- For four-way linkages on a micro servo: links attach on both sides of the axis, and at right angles to them.
- Reach of the outermost link holes: at least 17 mm on one side, 15 mm opposite, and 7 mm on each of the two cross directions. Holes follow inward every 2 mm, none nearer than 5 mm. The wire is 0.9 mm.
- 500,000 a year, packed loose and pushed on by the user.
- The servo's shaft has 40 serrations, 0.18 mm deep and 4.7 mm over the crests; its tip stands 3.7 mm above the case.
- A flanged screw, 2 x 4 mm with a 4.6 mm flange, holds the horn on the tip.
- The shaft can be forced to 0.18 N m, and one link may take all of it.

One link may take the whole 0.18 N m, and then the short arms are the worst place, not the long ones. At 7.4 mm the link pulls with 24 N. That bends the arm at the hub's edge with 95 N mm; over a section of 3.8 x 1.5 mm this is 26 MPa. On the 17.2 mm arm, wider at its root, it is about 14 MPa. PA6 bears both.

The short arms therefore keep their full 3.8 mm to the tip, while the long ones taper from 7 to 4 mm. There are seven and six holes along the main line, and two on each short arm.

The hub is 7 mm across and 4.2 mm high. Its serrated socket, 2.5 mm deep and 0.03 mm tight, clears the case by 1.2 mm. A recess on the arms' side takes the screw's flange.

Injection moulding forms arms, holes and serrations in one shot, with the gate on the hub so that all four arms fill from the middle.

The model, in FreeCAD:

```python
"""Cross horn, drawn upside down from its place on the servo: it lies on its arms at z = 0, the socket looks up, the screw's recess down."""

import FreeCAD as App
import Part
from FreeCAD import Vector
import math

edge_r = 0.25
lead_in = 0.15
spline_d = 4.7  # the micro servo's standard spline
spline_depth, spline_teeth = 0.18, 40
hub_d, hub_h, arm_t, horn_web = 7, 4.2, 1.5, 0.9
horn_press = 0.03  # a horn is pushed on with 20 to 40 N, and doesn't rock
horn_socket_depth, horn_screw_hole_d, horn_recess_d = 2.5, 2.2, 4.8
link_hole_d, link_pitch, first_link = 1, 2, 5
cross_arms = [(0, 17.2, 7, 4), (180, 15.2, 7, 4), (90, 7.4, 3.8, 3.8), (270, 7.4, 3.8, 3.8)]


def polar(r, angle):
    return r * math.cos(angle), r * math.sin(angle)


def serration(z, d, depth, count):
    """A spline or straight knurl, d over its crests."""
    points = [Vector(*polar(d / 2 - depth * (k % 2), k * math.pi / count), z) for k in range(2 * count)]
    return Part.Face(Part.makePolygon(points + points[:1]))


def spline(z, play=0):
    return serration(z, spline_d + play, spline_depth, spline_teeth)


arms = cross_arms

web_z = hub_h - horn_socket_depth - horn_web
blades = []
for angle, length, root, tip in arms:
    lean = math.atan2(root - tip, 2 * length)
    x, y = length + tip / 2 * math.sin(lean), tip / 2 * math.cos(lean)
    root_y = y + x * math.tan(lean)
    sides = Part.makePolygon([Vector(x, y, 0), Vector(0, root_y, 0), Vector(0, -root_y, 0), Vector(x, -y, 0)])
    end = Part.Arc(Vector(x, -y, 0), Vector(length + tip / 2, 0, 0), Vector(x, y, 0)).toShape()
    blade = Part.Face(Part.Wire(sides.Edges + [end])).extrude(Vector(0, 0, arm_t))
    for k in range(int((length - first_link) / link_pitch) + 1):
        blade = blade.cut(Part.makeCylinder(link_hole_d / 2, arm_t, Vector(length - k * link_pitch, 0, 0)))
    blades.append(blade.rotated(Vector(0, 0, 0), Vector(0, 0, 1), angle))
part = blades[0].multiFuse(blades[1:]).removeSplitter()

hub = Part.makeCylinder(hub_d / 2, hub_h)
hub = hub.makeFillet(edge_r, [e for e in hub.Edges if e.CenterOfMass.z > hub_h - 0.01])
part = part.fuse(hub).removeSplitter()

part = part.cut(spline(hub_h, -horn_press).extrude(Vector(0, 0, -horn_socket_depth)))
part = part.cut(Part.makeCone(spline_d / 2 - 2 * spline_depth, spline_d / 2 + lead_in, 3 * lead_in, Vector(0, 0, hub_h - 3 * lead_in)))
part = part.cut(Part.makeCylinder(horn_recess_d / 2, web_z))
part = part.cut(Part.makeCylinder(horn_screw_hole_d / 2, hub_h))

result = part.removeSplitter()
Part.show(result)
```
